This winding delivers 400/230 V, three-phase with neutral, at 50 Hz and 55 A from a four-pole alternator with 0.021 Wb per pole. It lies in a core 260 long with a bore of 200 and 36 slots; inside its liner and under its wedge, each slot is 19 deep, 8.5 wide toward the bore and 11.8 at the bottom, and it is filled through a mouth 3 wide. Beyond each end of the core there is 50 of free length inside a frame of 317 bore, where cooling air must still reach the core's back and the rotor, 198 across, must pass lengthwise at assembly; 1,200 windings a year.

The voltage fixes the turns: 230 / (4.44 × 50 × 0.021 × 0.83) = 59, so each phase gets 60, which puts ten conductors in every slot. The 0.83 allows for spread and shortened coils.

The coils span six slots of the nine in a pole. This two-thirds pitch cancels the third harmonic, which would otherwise add up in the neutral. The phases are joined in star to provide that neutral.

Each conductor is six enamelled copper wires of 1.4 in parallel, 9.24 mm² in all, so 55 A gives 6.0 A/mm². A single wire of that section would be 3.4 thick and couldn't enter the 3 mouth. Sixty wires put 92 mm² of copper into a slot of about 190.

The end turns form rings 40 long, starting 4 from the core. Their inside of 208 lets the rotor through, and their outside of 268 leaves at least 24 to the frame for air. Varnish binds the whole.

CAD program (build123d, mm):

```python
"""Stator winding. Three phases in star, 60 turns each, two-thirds pitch."""

from math import cos, radians, tan, tau
from build123d import *

CORE_X = (155, 415)
STATOR_SLOTS = 36
SLOT_R = (101.5, 122.25)
TOOTH_W = 9
SLOT_CORNER = 2
LINER_T = 0.25
WEDGE_SIZE = (8, 1.5)
END_TURNS = (104, 134)
END_TURN_L = 40
END_TURN_GAP = 4
X, Y, Z = Vector(1, 0, 0), Vector(0, 1, 0), Vector(0, 0, 1)


def facing(at, way):
    """A place whose z points along way."""
    return Plane(origin=at, z_dir=way).location


def grown(span, by):
    return span[0] - by, span[1] + by


def across(axis, at):
    """The sketch plane square to an axis: (y, z) across X, (x, z) across Y, (x, y) across Z."""
    return Plane.YZ.offset(at) if axis == X else Plane.XZ.offset(-at) if axis == Y else Plane.XY.offset(at)


def rounded(points, radii):
    """Edges along points, each corner rounded by its radius."""
    points = [Vector(p) for p in points]
    edges, last = [], points[0]
    for a, b, c, r in zip(points, points[1:], points[2:], radii):
        come, go = (b - a).normalized(), (c - b).normalized()
        back = r * tan(radians(come.get_angle(go)) / 2)
        edges.append(Edge.make_line(last, b - come * back))
        last = b + go * back
        if r:
            edges.append(Edge.make_tangent_arc(b - come * back, come, last))
    return [*edges, Edge.make_line(last, points[-1])]


def turned(profile, at=(0, 0, 0), way=Z, mode=Mode.ADD):
    """A profile of (radius, length) revolved about way."""
    section = facing(at, way) * Face(Wire.make_polygon([(r, 0, h) for r, h in profile]))
    revolve(section, Axis(at, way), mode=mode)


def slot_corners(count, tooth, radii):
    """The corners of the slot along +z, between teeth of even width."""
    half_pitch = tau / count / 2
    side = [(r * tan(half_pitch) - tooth / 2 / cos(half_pitch), r) for r in radii]
    return side + [(-y, z) for y, z in side[::-1]]


def stator_slot(start, inset=0):
    return slot_corners(STATOR_SLOTS, TOOTH_W + 2 * inset, (start, SLOT_R[1] - inset))


def slot_face(corners, r):
    return Face(Wire(rounded([*corners, corners[0]], [r, r, 0])))


span = CORE_X
count = STATOR_SLOTS
slot = slot_face(stator_slot(SLOT_R[0] + WEDGE_SIZE[1], LINER_T), SLOT_CORNER)
radii = END_TURNS
overhang = END_TURN_L

straight = grown(span, END_TURN_GAP)
with BuildPart() as coil:
    with BuildSketch(across(X, straight[0])):
        with PolarLocations(0, count):
            add(slot)
    extrude(amount=straight[1] - straight[0])
    for x, way in zip(straight, (-X, X)):
        turned([(radii[0], 0), (radii[1], 0), (radii[1], overhang - 4), (radii[1] - 4, overhang), (radii[0] + 4, overhang), (radii[0], overhang - 4)], (x, 0, 0), way)

result = coil.part
```
